The front ring of a clutch release bearing turns at up to 7,000 rpm and needs a rubber lip on its inside. The ring is hardened and can't go into a vulcanising mould, so I need a separate carrier for the rubber.

Datum is the ring's flat back face. The ring is 1.9 mm thick there, with a 40.8 mm opening whose back edge has a 0.4 mm chamfer. The back face is flat out to 53 mm diameter. Clutch fingers press on the front face, so nothing may stand out of it. The lip has to reach a land of 53.2 mm diameter, 3.9 mm behind the datum. A fixed collar, 37.7 mm across and up to 1 mm off centre, ends level with the back face, and a fixed spring comes within 1.1 mm of it. Grease on one side, clutch dust on the other, up to 120 °C. 100,000 a year.

A washer with a short collar answers this: the collar presses into the ring's opening and the washer lies on its back face, with its rim ready for the rubber. It is stamped from 0.61 mm DC01 strip and phosphated.

The collar is ironed to half the strip's thickness, 0.3 mm. It is 0.08 mm larger than the opening, a strain of 0.2%, so this thin wall yields a little and grips whatever the exact fit. It is 1.5 mm high and ends 0.4 mm short of the thrust face. Its 40.3 mm bore leaves 1.3 mm round the fixed collar, enough for 1 mm off centre.

The washer reaches out to 51.6 mm, still on the ring's flat and close to the land, so the rubber lip can be short. At 0.61 mm thick it stays clear of the spring behind it.

The part in CadQuery (millimetres):

```python
"""Seal holder. z = 0 is the ring's front face and +Z points forward; the datum, the ring's back face, is at z = -1.9."""

import cadquery as cq

RING_T = 1.9
OPENING_R = 20.4
HOLDER_T, HOLDER_H, HOLDER_R, HOLDER_FIT = 0.61, 1.5, 25.8, 0.08  # the front seal's holder
HOLDER_BORE = 2 * OPENING_R + HOLDER_FIT - HOLDER_T  # its collar is ironed to half the strip

bore, collar, top, back = HOLDER_BORE / 2, OPENING_R + HOLDER_FIT / 2, HOLDER_H - RING_T, -RING_T - HOLDER_T
holder = (  # pressed into the outer ring's opening, up to its flange
    cq.Workplane("XZ")
    .moveTo(bore, top)
    .lineTo(collar, top)
    .lineTo(collar, -RING_T)
    .lineTo(HOLDER_R, -RING_T)
    .lineTo(HOLDER_R, back)
    .lineTo(bore + HOLDER_T / 2, back)
    .tangentArcPoint((bore, back + HOLDER_T / 2), relative=False)
    .close()
    .revolve(360, (0, 0, 0), (0, 1, 0))
)

result = holder
```
